On a rover's front axle, this part takes the motor's chain and passes drive on to the axle behind.

Both chains are 08B-1. The motor's pinion has 13 teeth and must be geared down 2:1. The next axle carries 20 teeth and must turn at the same speed.

Measure inward from the face of the inner bearing's ring, whose shoulder is 34 mm across. The onward chain runs at 17.4 mm, the motor's chain at 38.4 mm, and a 32 mm clamping washer sits at 42 mm. The part slides on a 25 mm g6 shaft with an 8 × 7 × 36 key that stands 3 mm proud. Near the bearing, a circlip's eyes leave a 41.8 mm opening. The bay's floor is 73 mm from the axis.

Peak pulls are 2.8 kN from the motor and 3.7 kN onward. If only this wheel grips, it takes 150 N m. Speed is 133 rpm, with oil and some grit. Make 100 a year.

The ratios fix 26 teeth for the motor's chain and 20 for the onward one. I put both rows on one piece. Torque bound for the other axles then goes from row to row through the steel, and only this wheel's share passes the key. At 150 N m the key's flank carries 12 kN over 28 × 3 mm, about 140 MPa.

C45 suits that, and it can be hardened against chain wear. The blank is turned, the keyway broached and the tooth gaps milled.

The rows are 7.2 mm wide, to enter a chain 7.75 mm wide inside, and bevelled to lead it on. Tips are 110.6 and 86.2 mm across. A 45 mm waist joins the rows.

Toward the bearing, a 38 mm boss passes the circlip's eyes and tapers to 34 mm, so it presses on the inner ring alone. The whole piece is 42 mm long and is clamped end to end.

The model, in build123d:

```python
"""Drive sprocket. z = 0 is the end on the clamping washer, and z = 42 lies on the bearing's ring."""

import math
from build123d import *

CHAIN_PITCH = 12.7  # ISO 606 08B-1
SHAFT_D = 25
SPROCKET_L, ROW_PITCH, WAIST_D, BOSS_D, BOSS_EDGE = 42, 21, 45, 38, 2
KEY_W = 8
KEYWAY_TO = 15.8
ROLLER_D = 8.51
TOOTH_W = 7.2
TOOTH_H = 3
TOOTH_BEVEL = (4, 1)
SEATING_ANGLE, FLANK_FACTOR, FLANK_L = 135, 0.15, 5  # between the narrowest and the widest tooth gap of ISO 606
LINK_TEETH = 20
WHEEL_TEETH = 26


def polar(r, angle):
    return (r * math.cos(math.radians(angle)), r * math.sin(math.radians(angle)))


def pitch_radius(teeth):
    return CHAIN_PITCH / 2 / math.sin(math.pi / teeth)


def turned(points):
    """The half section of a round piece, from (radius, z) corners."""
    with BuildSketch(Plane.XZ) as section:
        with BuildLine():
            Polyline(*points, close=True)
        make_face()
    return section.sketch


def tip_radius(teeth):
    return round(pitch_radius(teeth) * math.cos(math.pi / teeth) + TOOTH_H, 1)


def tooth_gap(teeth):
    """ISO 606 08B-1: three points on each arc of the gap on +x (flank, roller seat, flank), which runs out past the tips."""
    pitch_r, seat = pitch_radius(teeth), ROLLER_D / 2 + 0.1
    flank, half = FLANK_FACTOR * ROLLER_D * (teeth + 2), (SEATING_ANGLE - 90 / teeth) / 2
    centre, rise = Vector(pitch_r, 0) - Vector(polar(seat + flank, -half)), math.degrees(FLANK_L / flank)
    upper = [tuple(centre + Vector(polar(flank, rise * f - half)))[:2] for f in (1, 0.5, 0)]
    lower = [(x, -y) for x, y in reversed(upper)]
    return upper, [upper[-1], (pitch_r - seat, 0), lower[0]], lower


def tooth_row(teeth, z):
    """The rim of a turned blank, bevelled to lead the chain on."""
    tip, (down, side) = tip_radius(teeth), TOOTH_BEVEL
    return [(tip - down, z), (tip, z + side), (tip, z + TOOTH_W - side), (tip - down, z + TOOTH_W)]


def sprocket(rows, outline, bore, key_w, key_to):
    """A turned blank from its outline; rows of (teeth, z) are cut in it, with a tooth gap and the keyway on +x."""
    length, r = outline[-1][1], bore / 2
    section = turned([(r + 0.5, 0), *outline, (r + 1, length), (r, length - 1), (r, 0.5)])
    with BuildPart() as wheel:
        revolve(section, Axis.Z)
        for teeth, z in rows:
            arcs = tooth_gap(teeth)
            with BuildSketch(mode=Mode.PRIVATE) as gap:
                with BuildLine():
                    for arc in arcs:
                        ThreePointArc(*arc)
                    Polyline(arcs[-1][-1], (tip_radius(teeth) + 2, 0), arcs[0][0])
                make_face()
            with BuildSketch(Plane.XY.offset(z)):
                with PolarLocations(0, teeth):
                    add(gap.sketch)
            extrude(amount=TOOTH_W, mode=Mode.SUBTRACT)
        Box(key_to, key_w, length, align=(Align.MIN, Align.CENTER, Align.MIN), mode=Mode.SUBTRACT)
    return wheel.part


inner_teeth = WHEEL_TEETH

waist, boss = WAIST_D / 2, BOSS_D / 2
outline = [*tooth_row(inner_teeth, 0), (waist, TOOTH_W), (waist, ROW_PITCH), *tooth_row(LINK_TEETH, ROW_PITCH),
           (boss, ROW_PITCH + TOOTH_W), (boss, SPROCKET_L - BOSS_EDGE), (boss - BOSS_EDGE, SPROCKET_L)]

result = sprocket([(inner_teeth, 0), (LINK_TEETH, ROW_PITCH)], outline, SHAFT_D, KEY_W, KEYWAY_TO)
```
